This plate carries both lift columns of a two-station cutting head on a gantry; 300 are needed a year. Measured from the middle of its lower edge, the gantry's M6 threads lie at x ±17.5, heights 20, 85 and 140 mm, and at x ±77, height 51; four 12 mm rails, 170 long, stand at x ±37 and ±93, 13 mm ahead of the gantry, with M3 screws every 25 mm from height 10; and the ball screws stand at x ±65. Faces 12 mm ahead of the gantry take, about each screw, a lower support (M4 at ±9.6, height 19.5; groove 8 wide), a 42 mm wide motor bracket from height 171 to 230 (M4 threads at ±15, heights 180 and 205; groove 20 wide) and a switch (M3, 9 mm outward, height 152), while each station hangs 6.6 kg about 100 mm out and its screw can push with 450 N.

The rails and screws must run parallel, so everything that locates them belongs on one face, cut in one set-up. I mill the plate from thicker 6061 down to 12 mm, so that lands, shoulders and tongues are left standing. The rails sit on lands 14 mm wide and 1 mm high, so under them only narrow strips need a fine cut. The faces under the supports and brackets need one too, as they set how far out each end of a screw stands. A shoulder 1.5 mm above the land guides each outer rail. The inner rails have none, as they are set by running the carriages.

Tongues 0.02 mm under 8 and 20 mm fit the grooves of support and bracket and line up the screw. Two ears carry the plate up to 215 mm behind the brackets only, which saves the weight of a full-width top. The bracket screws come from behind, sunk 5 mm, so nothing stands out against the gantry.

The M6 holes are slots with 8 mm of travel, to set the head's height. Their recesses are 6.5 mm deep, which sinks the 6 mm heads and leaves 5.5 mm under them.

The model, in CadQuery:

```python
"""Back plate."""

import cadquery as cq

SIDES = (-1, 1)
PILOT_PLAY = 0.02  # spigots and tongues that locate a piece are this much under size
PITCH = {2.5: 0.45, 3: 0.5, 4: 0.7, 5: 0.8}
CLEARANCE = {2.5: 2.9, 3: 3.4, 4: 4.5, 5: 5.3}
COUNTERBORE = {3: 6, 4: 7.5}
PLATE_W, PLATE_H, PLATE_T, PLATE_EAR_H = 214, 170, 12, 215
LAND_W, LAND_H = 14, 1
DATUM_W, DATUM_H = 3, 2.5  # a shoulder locates each outer rail, and two tongues set its ball screw parallel to it
SUPPORT_TONGUE, BRACKET_TONGUE = (8, 8, 24), (20, 175, PLATE_EAR_H)  # width, from, to
GANTRY_SLOTS = [(17.5, 20), (17.5, 85), (17.5, 140), (77, 51)]  # for ISO 4762 M6
SLOT_W, SLOT_RECESS_W, SLOT_RECESS_DEPTH, SLOT_TRAVEL = 6.6, 11, 6.5, 8
RAIL_W = 12
RAIL_L = 170
RAIL_GAUGE = 56
RAIL_HOLES = [10 + 25 * k for k in range(7)]
SCREW_X = 65
RAIL_XS = [s * SCREW_X + k * RAIL_GAUGE / 2 for s in SIDES for k in SIDES]
SUPPORT_SCREWS = [(s * 9.6, 19.5) for s in SIDES]
BRACKET_Z = 171
BRACKET_W = 42
BRACKET_SCREWS = [(s * 15, z) for s in SIDES for z in (9, 34)]
BRACKET_SCREW_GRIP = 7
LIFT_SWITCH_Z = 137
LIFT_SWITCH_HOLE = 15
LIFT_SWITCH_X = 9  # outward, so that a driver passes the ball screw


def front_view(y):
    """A workplane of X and Z at that Y; it extrudes toward the front."""
    return cq.Workplane("XZ", origin=(0, y, 0))


def tap(body, y, points, d, depth):
    """Blind threads from the front, with the core hole two pitches deeper."""
    face = front_view(y)
    return (
        body.copyWorkplane(face).pushPoints(points).hole(d, depth)
        .copyWorkplane(face).pushPoints(points).hole(d - PITCH[d], depth + 2 * PITCH[d])
    )


slots = [(s * x, z) for s in SIDES for x, z in GANTRY_SLOTS]
front = front_view(-PLATE_T)

plate = (
    front_view(0)
    .moveTo(0, PLATE_H / 2)
    .rect(PLATE_W, PLATE_H)
    .extrude(PLATE_T)
    .edges("|Y")
    .chamfer(2)
)

# ears under the motor brackets
ears = (
    front_view(0)
    .pushPoints([(s * SCREW_X, (PLATE_H + PLATE_EAR_H) / 2) for s in SIDES])
    .rect(BRACKET_W, PLATE_EAR_H - PLATE_H)
    .extrude(PLATE_T)
)
ear_reach = SCREW_X + BRACKET_W / 2 + 1
plate = (
    plate.union(ears)
    .edges("|Y")
    .edges(cq.selectors.BoxSelector((-ear_reach, -PLATE_T, PLATE_H - 1), (ear_reach, 0, PLATE_H + 1)))
    .fillet(7)
)

lands = front.pushPoints([(x, RAIL_L / 2) for x in RAIL_XS]).rect(LAND_W, RAIL_L).extrude(LAND_H)
plate = plate.union(lands)

shoulder = SCREW_X + (RAIL_GAUGE - RAIL_W) / 2
shoulders = (
    front_view(-PLATE_T)
    .pushPoints([(s * (shoulder - DATUM_W / 2), RAIL_L / 2) for s in SIDES])
    .rect(DATUM_W, RAIL_L)
    .extrude(DATUM_H)
)
plate = plate.union(shoulders)

for width, z0, z1 in (SUPPORT_TONGUE, BRACKET_TONGUE):
    tongues = (
        front_view(-PLATE_T)
        .pushPoints([(s * SCREW_X, (z0 + z1) / 2) for s in SIDES])
        .rect(width - PILOT_PLAY, z1 - z0)
        .extrude(DATUM_H)
    )
    plate = plate.union(tongues)

for width, depth in ((SLOT_W, PLATE_T), (SLOT_RECESS_W, SLOT_RECESS_DEPTH)):
    cutter = (
        front_view(-PLATE_T)
        .pushPoints(slots)
        .slot2D(SLOT_TRAVEL + width, width, 90)
        .extrude(-depth)
    )
    plate = plate.cut(cutter)

plate = tap(plate, -PLATE_T - LAND_H, [(x, z) for x in RAIL_XS for z in RAIL_HOLES], 3, 8)
plate = tap(plate, -PLATE_T, [(s * SCREW_X + x, z) for s in SIDES for x, z in SUPPORT_SCREWS], 4, 9.5)
plate = tap(
    plate,
    -PLATE_T,
    [(s * (SCREW_X + LIFT_SWITCH_X), LIFT_SWITCH_Z + LIFT_SWITCH_HOLE) for s in SIDES],
    3,
    8,
)

# cap screws for the motor brackets, from the back
plate = (
    plate.copyWorkplane(cq.Workplane("ZX"))
    .pushPoints([(BRACKET_Z + z, s * SCREW_X + x) for s in SIDES for x, z in BRACKET_SCREWS])
    .cboreHole(CLEARANCE[4], COUNTERBORE[4], PLATE_T - BRACKET_SCREW_GRIP)
)

result = plate
```
